- Links shoulder and elbow in a robot's upper arm, and shows as the ball's inner side. One shape for both arms; 20,000 a year.
- Datum: ball centre; x outward, y back, z up the arm; mm.
- Lift servo: y ±11.5, x ±10, z -24.5 to 9.5; M2 holes in both y faces at x ±8, z -22.5.
- Elbow servo's horn: face x -10.5, axis z -57, four M2 at radius 4.
- Shoulder strap sweeps at radius 26; ball caps begin at y ±14.7.
- Outer cover: ST2.2 screws along x at y ±9.5, z -30, meeting at x 0.
- Inner cover: hooks over edges at y ±14.6, x -2 to 0, z -30; 3.4 peg hole on the elbow axis.
- Leads 1.5 thick: one is tied at x 15.3, y -12.5, z -21.6; one passes at z -29.8 with its 7.6 x 3.8 plug.
- Load: 90 N along the arm.

Half a turn about the arm must make a left frame into a right one, so everything is symmetrical about y = 0. That includes an eye for the cable tie on both sides, though only one is used.

The frame is PC-ABS, because part of it is visible. A 1.8 mm band of radius 24.3 shows as the ball and leaves 1.7 mm under the strap; a slot 3 to 3.5 mm wide runs along its middle. Below it, a 2.5 mm plate reaches down to the elbow's horn.

Two lugs lie against the servo's tail and take four M2 screws. A 90 N pull is 22.5 N a screw, or about 7 MPa on the thinnest 1.7 mm of lug. A rib ties band and plate together.

The plug passes a window, and its lead is then pressed into a 1.4 mm slot below.

It is injection moulded along x, with a parting that steps from band to plate. The lugs' holes cross that pull, so two slides form them.

The model, in CadQuery:

```python
"""Arm frame."""

import math
import cadquery as cq

THIN = 1.8
RIB = 1.5
PLATE = 2.5
SEAM, PLAY, DRAFT = 0.3, 0.1, 0.6
SMALL_HOLE = 2.4
SMALL_WELL = 4.8
M2_HOLE = 2.2
SERVO_NOSE, SERVO_TAIL, SERVO_HALF, SERVO_FRONT, SERVO_BACK = 9.5, 24.5, 10, 3, 26
SERVO_HOLES = [(x, y) for x in (-7.5, 22.5) for y in (-8, 8)]  # M2, in both faces
SERVO_PLUG = (7.6, 3.8)
HORN_R = 4
HORN_HOLES = [(HORN_R, 0), (-HORN_R, 0), (0, HORN_R), (0, -HORN_R)]  # M2
FORK = (SERVO_FRONT + SERVO_BACK) / 2  # half the gap of a fork that straddles a servo
CASE = FORK - SERVO_FRONT  # half the case between its two faces
LEAD_GRIP = 1.4
TIE = (2.5, 1)
BAND_R = 24.3
BAND_HALF = FORK - SEAM
ELBOW_X = 4
ELBOW_Z = -57
BAND_SLOT = 3
ARM_SCREWS, ARM_LUG = [(-9.5, -30), (9.5, -30)], 14.6
LIFT_LUG, LIFT_LUG_Z = 2, (-25.3, -18)  # the arm hangs on the lift servo's tail by two lugs and four screws
TIE_BAR, TIE_Z = (13, 14.5), -21.6  # each lug ends in an eye; the lead from the shoulder is tied to the front one
LEAD_WINDOW_Z, CHEEK_PEG = -29.8, 3.4  # the elbow's lead passes the frame's plate; the inner cover's peg is pressed into it on the elbow's axis
FAR = 400


def span(middle, half):
    return (middle - half, middle + half)


def block(x=(-FAR, FAR), y=(-FAR, FAR), z=(-FAR, FAR)):
    sizes = [abs(b - a) for a, b in (x, y, z)]
    return cq.Workplane("XY").box(*sizes, centered=False).translate((min(x), min(y), min(z)))


def rod(d, start, end):
    way = cq.Vector(*end) - cq.Vector(*start)
    return cq.Workplane(obj=cq.Solid.makeCylinder(d / 2, way.Length, cq.Vector(*start), way))


def post(d, root, tip, draft=DRAFT):
    """A drafted boss or core pin, d across at its tip."""
    way = cq.Vector(*tip) - cq.Vector(*root)
    root_r = d / 2 + way.Length * math.tan(math.radians(draft))
    return cq.Workplane(obj=cq.Solid.makeCone(root_r, d / 2, way.Length, cq.Vector(*root), way))


def rib(x, y, z, draft=DRAFT):
    """A drafted rib or pocket that grows along x from its root to its tip, with the given sizes at its tip."""
    root, tip = x
    length = abs(tip - root)
    more = 2 * length * math.tan(math.radians(draft))
    plane = cq.Plane((root, sum(y) / 2, sum(z) / 2), (0, 1, 0), (math.copysign(1, tip - root), 0, 0))
    return cq.Workplane(plane).rect(abs(y[1] - y[0]) + more, abs(z[1] - z[0]) + more).extrude(length, taper=draft)


BAND_BEND, BAND_END = 27, -25.3  # below this angle the inner band runs straight on into the inner cover


def band(r):
    """The inner band as a solid: a ball's zone, and its tangent."""
    turn = math.radians(BAND_BEND)
    down = cq.Plane((0, 0, 0), (math.cos(turn), 0, math.sin(turn)), (math.sin(turn), 0, -math.cos(turn)))
    straight = cq.Workplane(down).circle(r).extrude(22)
    return cq.Workplane(down).sphere(r).union(straight)


def band_slot():
    """The slot along the middle of the inner band, from just below the ball's centre up to the outer cover."""
    wide = BAND_SLOT + 2 * BAND_R * math.tan(math.radians(DRAFT))
    return (
        cq.Workplane("YZ", origin=(-BAND_R - 1, 0, BAND_R))
        .slot2D(2 * BAND_R + wide, wide, 90)
        .workplane(offset=BAND_R + 1)
        .slot2D(2 * BAND_R + BAND_SLOT, BAND_SLOT, 90)
        .loft(ruled=True)
    )


def lift_screw_holes(side):
    """With the slot of the cable tie."""
    across = (side * (CASE - 0.5), side * (CASE + LIFT_LUG + 1))
    holes = [rod(M2_HOLE, (y, across[0], -x), (y, across[1], -x)) for x, y in SERVO_HOLES[2:]]
    return [*holes, block((TIE_BAR[0] - TIE[1] - SEAM, TIE_BAR[0]), across, span(TIE_Z, TIE[0] / 2 + 2 * PLAY))]


def lift_lug(side):
    """It grows from the band along the servo's face, and a web joins it to the cover's screw tube."""
    y, z = (side * (CASE + 0.2), side * (CASE + LIFT_LUG - 0.15)), ARM_SCREWS[0][1]
    room = band(BAND_R - THIN / 2).union(block(x=(-SERVO_HALF - 0.5, FAR)))
    lug = rib((-16, SERVO_HALF + 1), y, LIFT_LUG_Z, 0.5).intersect(room)
    eye = rib((SERVO_HALF, TIE_BAR[1]), (side * (CASE + 0.25), side * (CASE + LIFT_LUG - 0.25)), span(TIE_Z, TIE[0] + 0.7))
    web = rib((ELBOW_X - FORK - 1, 0), (side * (CASE - 0.6), side * (CASE + 1.55)), (z + 2.4, -SERVO_TAIL - SEAM))
    return [lug, eye, web]


plate = (ELBOW_X - FORK - PLATE, ELBOW_X - FORK)
side, top, tail = -SERVO_HALF - PLAY / 2, SERVO_NOSE + 2 * PLAY, -SERVO_TAIL - 2 * PLAY

frame = (
    band(BAND_R)
    .intersect(rib((-PLAY, -30), span(0, BAND_HALF - SEAM), (BAND_END, 40)))
    .cut(band(BAND_R - THIN))
    .cut(band_slot())
    .cut(rib((5, side), span(0, 20), (-50, 0)))
)

ribs = [rib((-30, side), span(0, 8), span(z, RIB / 2)) for z in (4, -10)] + [rib((-30, -3), span(0, 6), (top, top + RIB))]
ribs += [rib((-30, plate[1] - PLAY), span(0, 7.2), (BAND_END + 0.4, -21.8))]  # ties the band to the plate
skin = band(BAND_R - THIN / 2)
for feature in ribs:
    frame = frame.union(feature.intersect(skin))

frame = frame.union(
    cq.Workplane("YZ", origin=(plate[0], 0, 0))
    .moveTo(-9, ELBOW_Z)
    .threePointArc((0, ELBOW_Z - 9), (9, ELBOW_Z))
    .lineTo(9, -36)
    .lineTo(7, -22)
    .lineTo(-7, -22)
    .lineTo(-9, -36)
    .close()
    .extrude(PLATE)
)

for y, z in ARM_SCREWS:
    way = math.copysign(1, y)
    frame = (
        frame.union(post(SMALL_WELL + 2.4, (plate[0] + 1.5, y, z), (0, y, z)))
        .union(block((-2, 0), (y, way * ARM_LUG), span(z, 3)))
        .union(rib((-1, plate[0] + 1.5), (y, y + way * 3.8), span(z, 2.8)))
        .union(rib((plate[0] + 1.5, -3), span(y - way, RIB / 2), (z + 3, tail)))
        .cut(post(SMALL_WELL - 0.1, (plate[0] - 1, y, z), (-2, y, z)))
        .cut(rod(SMALL_HOLE, (-3, y, z), (1, y, z)))
    )
    for solid in lift_lug(way):
        frame = frame.union(solid)
    for hole in lift_screw_holes(way):
        frame = frame.cut(hole)

elbow_holes = (
    cq.Workplane("YZ", origin=(plate[0], 0, ELBOW_Z))
    .circle(CHEEK_PEG / 2)
    .pushPoints(HORN_HOLES)
    .circle(M2_HOLE / 2)
    .extrude(PLATE)
)

# the plug passes the window, and the lead is pressed down into the slot under it
window = (
    cq.Workplane("YZ", origin=(plate[0], 0, LEAD_WINDOW_Z))
    .rect(SERVO_PLUG[1] + 2 * SEAM, SERVO_PLUG[0] + 2 * SEAM)
    .extrude(PLATE)
    .edges("|X")
    .fillet(0.5)
)
lead_slot = block(plate, span(0, LEAD_GRIP / 2), (LEAD_WINDOW_Z - SERVO_PLUG[0] - 1.4, LEAD_WINDOW_Z))

result = frame.cut(elbow_holes).cut(window).cut(lead_slot)
```
